- Liquid spilt on a machine's deck must not run down beside a turning shaft into the electrics below. This fixed piece surrounds the shaft and gives a rubber seal its running face.
- Datum: shaft axis and the deck's top face.
- Shaft: 28 mm, turning at up to 10 turns a minute.
- Deck: 3 mm aluminium with a 34 mm hole; three M3 threads on a radius of 24.5 mm. Cap screws with 5.5 mm heads.
- Seal: a V-ring that turns with the shaft; its lip presses down at radius 17.8 to 19.2 mm, on a face 7 mm above the deck.
- Saline and disinfectant, in splashes and shallow puddles.
- 20 a year.

The lip rubs on this part without grease, so I want a smooth face that cannot corrode: acetal, turned from bar and parted off. Twenty pieces need nothing more than a lathe and a drill jig.

The raised part is 40 mm across. Its flat top runs from the bore out to radius 19.5 mm, after a 0.5 mm chamfer, and so holds the whole lip. Standing 7 mm high, it is also a dam: a puddle has to be that deep before it even meets the seal. Laid dry on the deck, though, the dam would leak at its foot: even a film of saline can creep under a dry flange to the 34 mm hole, or down the three screw threads, which go right through the deck. The part is therefore bedded on an unbroken 1 mm bead of neutral-cure silicone at radius 20 mm, between the deck's hole and the screws, and the screws go in with the same sealant on their threads. They are tightened while it is wet, so that the flange comes down flat and the seal's face keeps its height. Silicone hardly sticks to acetal: it fills the joint, and the screws hold it shut.

The bore is 31 mm, 1.5 mm clear of the shaft all round, and covers the edge of the deck's hole. A flange of 58 x 3 mm takes the three screws. Their heads keep 1.7 mm from the raised wall.

The part in CadQuery (millimetres):

```python
"""Deck collar."""

import cadquery as cq

CLEAR = {2: 2.4, 2.5: 2.9, 3: 3.4, 4: 4.5, 5: 5.5}  # clearance holes
PULLEY_SEAT = 28
COLLAR_D = 40
COLLAR_H = 7
COLLAR_FLANGE = (58, 3)
COLLAR_CIRCLE = 24.5  # screws with silicone on their threads; the flange is bedded on a bead of it at radius 20

(flange, thick), bore = COLLAR_FLANGE, PULLEY_SEAT / 2 + 1.5
collar = (
    cq.Workplane("XY")
    .circle(flange / 2)
    .extrude(thick)
    .faces(">Z")
    .workplane()
    .polarArray(COLLAR_CIRCLE, 0, 360, 3)
    .hole(CLEAR[3])
    .faces(">Z")
    .workplane()
    .circle(COLLAR_D / 2)
    .extrude(COLLAR_H - thick)
    .faces(">Z")
    .edges()
    .chamfer(0.5)
    .faces(">Z")
    .workplane()
    .hole(2 * bore)
)

result = collar
```
